If a centrifuge rotor fails, a loose 1.1 kg bucket flies off at 59 m/s, and this part must keep it inside the machine. Heights count from the 4 mm steel floor it stands on, and radii from the rotor's axis: it may reach up to the deck at 295 mm, surrounds a foam jacket 401.9 mm across that is glued into it, and has pipes outside it at a radius of 212 mm at the nearest; the buckets fly between 180 and 290 mm up. Cooling air from the motor below them must get out to the back, the left and the front, and a lagged pipe 26 mm across leaves at 276 mm up, 8 degrees forward of straight left, in each of the 800 machines built a year.

The bucket brings 1.1 x 59² / 2 = 1.9 kJ. A closed steel hoop can take this by stretching, so I roll one from 4 mm S355 and weld it to the floor. The band beside the buckets is 1,276 x 109 x 4 mm. At a yield of 355 MPa it would absorb the blow with about 1% of stretch, if the whole band shared it. The local blow is harsher and needs a burst test.

The bore is 402 mm, a close fit for gluing in the jacket. The full height of 295 mm closes the gap up to the deck.

Three arches, each 56 degrees wide, let the air out. They end 127 mm up, 53 mm below the lowest part of a flying bucket. The pipe needs a notch 33 mm deep in the top edge. It does cut into the flight band, so I keep it to 9 degrees, about 32 mm.

All openings are laser-cut in the flat blank. The welded seam lies on the right, where there is no opening.

The part in CadQuery (millimetres):

```python
"""Guard ring."""

import cadquery as cq

FOOT_H = 15
PLATE = 4
SHEET = 2
BASE_Z = FOOT_H + PLATE
DECK_Z = 316
GUARD_R, GUARD_T, GUARD_SEAM, ARCHES, ARCH_ANGLE, ARCH_H = 201, 4, 0.2, (90, 180, 270), 56, 127
GUARD_H = DECK_Z - SHEET - BASE_Z
NOTCH_AT, NOTCH_ANGLE, NOTCH_H = 188.5, 9, 33  # lets the suction line out


def sector(middle, angle, z, h):
    """A piece of the ring wall, centred on the angle middle."""
    return (
        cq.Workplane("XZ")
        .moveTo(GUARD_R, z)
        .rect(GUARD_T, h, centered=False)
        .revolve(angle, (0, 0, 0), (0, 1, 0))
        .rotate((0, 0, 0), (0, 0, 1), middle - angle / 2)
    )


guard = sector(180, 360 - GUARD_SEAM, 0, GUARD_H)
for middle in ARCHES:
    guard = guard.cut(sector(middle, ARCH_ANGLE, 0, ARCH_H))
guard = guard.cut(sector(NOTCH_AT, NOTCH_ANGLE, GUARD_H - NOTCH_H, NOTCH_H))

result = guard
```
